A small walking robot needs 14,000 of these forks a year to carry a link around a servo. On the joint's axis, a 20 mm servo horn presents its face 26 mm to one side of the middle, with four M3 threads on a 14 mm circle. On the other side a pivot nut ends at 25.4 mm, and outside it sits a flanged bearing, 8 mm across and 4 wide. The servo unit's corners sweep a 23.5 mm radius, and a flat neighbour passes 14.5 mm from the axis. The next link bolts across the fork on the same M3 circle, with screw ends standing 4 mm inside. Servo leads are tied along one arm. One fork also serves as the robot's chest, fixed by one arm, with up to 19 N on the end of the other.

A U of 2 mm aluminium 5052-H32 joins horn, bearing and next link in one piece. The quantity should justify a progressive die.

The arms are 52 mm apart inside, which leaves 0.6 mm to slide over horn and pivot nut. The axis is 32 mm from the back of the web: sweep, screw ends and sheet need 23.5 + 4 + 2 = 29.5. The arm ends have a 12.5 mm radius and pass the flat neighbour with 2 mm to spare.

Both arms have an 8.01 mm bearing seat, so the bracket fits either way round. The seats are reamed in line after bending and chamfered 0.3 mm outside. A 3.2 mm hole in each arm takes a cable tie.

As a chest, the web is weakest across its hole pattern, where 10.6 mm of width remains: 19 × 31 / (10.6 × 2² / 6) = 83 N/mm². Yield is about 190, so the weight is safe but a hard push is not.

The model, in CadQuery:

```python
"""Short U bracket. The back of its web lies on z = 0, and the joint's axis runs along x at z = 32."""

import cadquery as cq

T = 2
BEND_R = 2  # one sheet thickness, so that the bends don't crack
STRIP = 25
CENTRE_HOLE = 8
BOLT_HOLE = 3.2
BOLT_R = 7
U_SPAN = 56
U_INSIDE = U_SPAN / 2 - T
SHORT_REACH = 32
ARM_HOLE = 20
ARM_HOLE_PITCH = 16
WEB_HOLE = 21.5
BEARING_D = 8
SEAT = BEARING_D + 0.01  # H7, a push fit; both arms have it, so that a bracket goes on either way round
SEAT_LEAD_IN = 0.3


def horn_pattern(workplane, centre=CENTRE_HOLE):
    return workplane.circle(centre / 2).polarArray(BOLT_R, 0, 360, 4).circle(BOLT_HOLE / 2)


def arm_holes(reach):
    """How far the spare holes of a U bracket's arm lie from the back of its web."""
    return range(reach - ARM_HOLE, 2 * (T + BEND_R), -ARM_HOLE_PITCH)


def straight_arm(reach):
    outline = (
        cq.Workplane("YZ")
        .moveTo(-STRIP / 2, 0)
        .lineTo(STRIP / 2, 0)
        .lineTo(STRIP / 2, reach)
        .threePointArc((0, reach + STRIP / 2), (-STRIP / 2, reach))
        .close()
        .pushPoints([(0, z) for z in arm_holes(reach)])
        .circle(BOLT_HOLE / 2)
    )
    return horn_pattern(outline.center(0, reach), SEAT)


arm = straight_arm(SHORT_REACH).extrude(U_SPAN, both=True)
height = SHORT_REACH + STRIP

inside = (
    cq.Workplane("XY", origin=(0, 0, T))
    .box(2 * U_INSIDE, 2 * STRIP, height, centered=(True, True, False))
    .edges("|Y and <Z")
    .fillet(BEND_R)
)

bracket = (
    cq.Workplane("XY")
    .box(U_SPAN, 2 * STRIP, height, centered=(True, True, False))
    .edges("|Y and <Z")
    .fillet(BEND_R + T)
    .cut(inside)
    .intersect(arm)
)

# the seats' outer edges
bracket = (
    bracket.faces("<X or >X")
    .edges(cq.selectors.RadiusNthSelector(1))
    .chamfer(SEAT_LEAD_IN)
)

web_holes = (
    horn_pattern(cq.Workplane("XY"))
    .pushPoints([(-WEB_HOLE, 0), (WEB_HOLE, 0)])
    .circle(BOLT_HOLE / 2)
    .extrude(T)
)

result = bracket.cut(web_holes)
```
